- Holds a drawer shut behind the cabinet's front post.
- Datums: left end and centre line of a slot in the drawer front, and the front's back face.
- Slot: 19 × 8.8 mm in 2.5 mm sheet. The hook slides 4 mm to the right in it.
- Post: starts 4 mm behind the front and is 2.5 mm thick. Its opening's edge is 2 mm left of the datum; the opening spans 0.5 to 32.5 mm below the centre line.
- A drawer slide begins 5.7 mm to the right, 10.3 mm back.
- A thumb button outside has a stem filling the slot's upper part, down to 1.6 mm below the centre line over its first 6 mm. A 2.2 mm screw, 3 mm along and 1.25 mm up, joins it from behind. Below the stem the button's back is hollow, which leaves 2.7 mm free in front of the sheet.
- Return spring: 2.8 mm diameter, on the centre line, pressing from the slot's right end.
- Pull on the shut drawer: 150 N. It must snap in on closing.
- 10,000 a year, damp vans.

Plate, claw, guide and finger have to be one small piece, so I die-cast it in zinc and tumble off the flash.

Plate and claw straddle the sheet with 0.3 mm of play on each face. The claw hangs over the slot's lower edge, so a pull goes from metal to metal. A window in the plate behind it lets the die form the claw without a side core.

The finger is 2.5 × 8 mm and reaches 16 mm back. Its 3 mm barb overlaps the post by 2.5 mm, and 4 mm of travel clears it by 1.5 mm. The pull acts about 3 mm off the finger's middle: 150 × 3 / 8.3 + 150 / 20 = 62 MPa. The claw is to be tested. A 20° ramp starts inside the opening and pushes the hook aside on closing.

The 15 mm lower cheek guides it in the slot, and a 1.5 mm post seats the spring.

The part in CadQuery (millimetres):

```python
"""Catch hook. Its back lies on z = 0, 3 mm behind the back face of the drawer front, and z points out of the cabinet. Plate and claw straddle the drawer front; the finger reaches through the post's opening and hooks behind the post."""

import math

import cadquery as cq

WIDTH = 416
SIDE = WIDTH / 2
SHEET = 1
NOTCH_X = SIDE - 13  # outer edge of the notches; the catches hook behind it
FRONT_T = 2.5
FRONT_GAP = 4  # to the stiles, when shut
CARRIER_T = 1.5
CATCH_X = -SIDE + 15
CATCH_TRAVEL, CATCH_PLAY = 4, 0.3  # the play is on each side, with room for the powder
CAST_DRAFT = 1.5
WINDOW_DRAFT = 3  # the die's halves shut on each other behind the claw
RUNNER_L, RUNNER_H, RUNNER_R = 15, 8.2, 1  # the guide in the slot: its upper cheek is the button's, its lower one the hook's
SLOT_L = RUNNER_L + CATCH_TRAVEL
CHANNEL_H, STEM_L, SEAT_T = 3.2, 6, 1.5  # between the cheeks lie the screw's boss, the spring's seat and the spring
SPRING_D = 2.8
HOOK_T, HOOK_TOP, HOOK_FOOT = 2.7, 6.5, -10
HOOK_GAP = FRONT_GAP - CATCH_PLAY - HOOK_T  # to the stile, when shut
HOOK_SPAN = FRONT_T + 2 * CATCH_PLAY  # from the hook's plate to its claw
CLAW_X, CLAW_L, CLAW_T, CLAW_LOW = 3, 8, 2.2, -6.3  # hangs over the slot's lower edge, and takes the pull on a latched frame
FINGER_T, FINGER_H, FINGER_L, FINGER_PLAY = 2.5, 8, 16, 0.5
BARB, BARB_LAND, BARB_PLAY, RAMP = 3, 0.8, 1.5, 20
FINGER_X = -NOTCH_X + FINGER_PLAY - CATCH_X
FINGER_Z = HOOK_FOOT + FINGER_H / 2
SHOULDER = HOOK_GAP + SHEET + CARRIER_T + BARB_PLAY  # from the hook's back to its barb
SCREW_HEAD = 4.2
SCREW_HEAD_H = 1.8
SCREW_CLEAR = 2.4
SCREW_AT = cq.Vector(STEM_L / 2, (RUNNER_H - CHANNEL_H) / 4, 0)


def claw_window():
    """The opening in the hook's plate through which the die forms the back of the claw."""
    top = 0.2 - RUNNER_H / 2
    length, height = CLAW_L + 0.6, top - CLAW_LOW + 0.3
    depth = HOOK_T + HOOK_SPAN
    spread = 2 * depth * math.tan(math.radians(WINDOW_DRAFT))
    return (
        cq.Workplane("XY")
        .center(CLAW_X + CLAW_L / 2, top - height / 2)
        .rect(length + spread, height + spread)
        .extrude(depth, taper=WINDOW_DRAFT)
    )


plate = (
    cq.Sketch()
    .polygon([
        (FINGER_X, HOOK_FOOT),
        (RUNNER_L, HOOK_FOOT),
        (SLOT_L, -SPRING_D),
        (SLOT_L, SPRING_D),
        (RUNNER_L, HOOK_TOP),
        (FINGER_X, HOOK_TOP),
        (FINGER_X, HOOK_FOOT),
    ])
    .vertices("not <X")
    .fillet(2)
)
hook = cq.Workplane("XY").placeSketch(plate).extrude(HOOK_T, taper=CAST_DRAFT)

# lower cheek and spring seat
floor, low = -CHANNEL_H / 2, -RUNNER_H / 2
cheek = (
    cq.Workplane("XY", origin=(0, 0, HOOK_T))
    .moveTo(0, floor)
    .lineTo(0, low + RUNNER_R)
    .tangentArcPoint((RUNNER_R, low), relative=False)
    .lineTo(RUNNER_L - RUNNER_R, low)
    .tangentArcPoint((RUNNER_L, low + RUNNER_R), relative=False)
    .lineTo(RUNNER_L, floor)
    .lineTo(STEM_L + SEAT_T, floor)
    .lineTo(STEM_L + SEAT_T, floor + SPRING_D)
    .lineTo(STEM_L, floor + SPRING_D)
    .lineTo(STEM_L, floor)
    .close()
    .extrude(FRONT_T + CATCH_PLAY, taper=CAST_DRAFT)
)

# claw
claw = (
    cq.Workplane("XY", origin=(0, 0, HOOK_T))
    .center(CLAW_X + CLAW_L / 2, (floor + CLAW_LOW) / 2)
    .rect(CLAW_L, floor - CLAW_LOW)
    .extrude(HOOK_SPAN + CLAW_T, taper=CAST_DRAFT)
)
hook = hook.union(cheek).union(claw).cut(claw_window())

# finger
finger_w = FINGER_T + BARB + 1
narrowing = 2 * FINGER_L * math.tan(math.radians(CAST_DRAFT))
finger = (
    cq.Workplane("XY", origin=(FINGER_X + FINGER_T - finger_w / 2, FINGER_Z, 0))
    .rect(finger_w, FINGER_H)
    .workplane(offset=-FINGER_L)
    .rect(finger_w - narrowing, FINGER_H - narrowing)
    .loft(ruled=True)
)

tip_x, tip_z = FINGER_X - BARB, -SHOULDER - BARB_LAND
throat_x = FINGER_X - SHOULDER * math.sin(math.radians(CAST_DRAFT))
throat_z = -SHOULDER * math.cos(math.radians(CAST_DRAFT))
ramp_x = FINGER_L * math.sin(math.radians(RAMP))
ramp_z = -FINGER_L * math.cos(math.radians(RAMP))
barb_relief = (
    cq.Workplane("XZ")
    .polyline([
        (FINGER_X, 0),
        (tip_x - 1, 0),
        (tip_x - 1, tip_z + ramp_z),
        (tip_x + ramp_x, tip_z + ramp_z),
        (tip_x, tip_z),
        (tip_x, throat_z),
        (throat_x, throat_z),
    ])
    .close()
    .extrude(-HOOK_FOOT)
)
hook = (
    hook.union(finger)
    .cut(barb_relief)
    .edges(cq.selectors.NearestToPointSelector((FINGER_X + FINGER_T, FINGER_Z, 0)))
    .fillet(0.6)
)

screw_head = cq.Solid.makeCone(SCREW_HEAD / 2 + 0.35, SCREW_HEAD / 2 + 0.2, SCREW_HEAD_H, pnt=SCREW_AT)
screw_hole = cq.Solid.makeCone(SCREW_CLEAR / 2 + 0.3, SCREW_CLEAR / 2, HOOK_T, pnt=SCREW_AT)
hook = hook.cut(cq.Workplane(obj=screw_head)).cut(cq.Workplane(obj=screw_hole))

result = hook
```
